Hand grip for a crank, free to turn so that the palm isn't rubbed. It runs on a fixed steel pin. From the washer face at the crank arm, the pin is 13 mm across for 75 mm and then has a head 18 mm across and 6 mm high. The washer is 18 mm across. The grip goes on over the plain end before the pin is fixed to the arm, and the head then has to keep it on. The head must not touch the palm.

An adult hand, wet with juice, pushes with 30 N in normal use and 152 N when the crank jams. Between seasons the machine stands in a damp cellar, and the grip must still turn freely afterwards. Nothing limits its length outward. Plan for 5,000 a year.

I make it from PA6, which is tough and runs on steel without grease, in one injection moulding. It is 93 mm long for a full hand, 18 mm across at the root to match the washer, 23 mm in the middle and 24 mm at the outer end.

The bore is stepped. It starts at 13.3 mm at the root and widens outward with the draft; 20 mm from the outer end it opens to 18.3 mm for the pin's head. The grip thus runs on the shank at its root and on the head further out. The head bears on the step and sits about 13 mm inside, away from the palm.

PA6 grows in damp air. Between root and step there are 73 mm, and 2 per cent growth would take 1.5 mm. The pin's 75 mm leaves 2 mm of end float, so the grip does not lock.

CAD program (CadQuery, mm):

```python
"""Grip. From its outer end, z = 0, to its root. It runs on the spindle's shank at the root, and on its head."""

import math

import cadquery as cq

DRAFT = 0.5  # the least on moulded walls
GRIP_L, GRIP_EDGE_R, GRIP_DS = 93, 1.5, (18, 23, 24)  # at its root, middle and end
GRIP_PLAY, GRIP_FLOAT = 0.3, 2  # the float leaves room for damp polyamide to grow in length
SPINDLE_D, SPINDLE_L = 13, 75
SPINDLE_HEAD = (18, 6)

root, middle, end = (d / 2 for d in GRIP_DS)
grip = (
    cq.Workplane("XZ")
    .moveTo(0, 0)
    .lineTo(end - GRIP_EDGE_R, 0)
    .tangentArcPoint((end, GRIP_EDGE_R), relative=False)
    .lineTo(middle, GRIP_L / 2)
    .tangentArcPoint((root, GRIP_L), relative=False)
    .lineTo(0, GRIP_L)
    .close()
    .revolve()
)
for d, deep in ((SPINDLE_D, GRIP_L), (SPINDLE_HEAD[0], GRIP_L - SPINDLE_L + GRIP_FLOAT)):
    r = (d + GRIP_PLAY) / 2
    grip = grip.cut(cq.Solid.makeCone(r + deep * math.tan(math.radians(2 * DRAFT)), r, deep))

result = grip
```
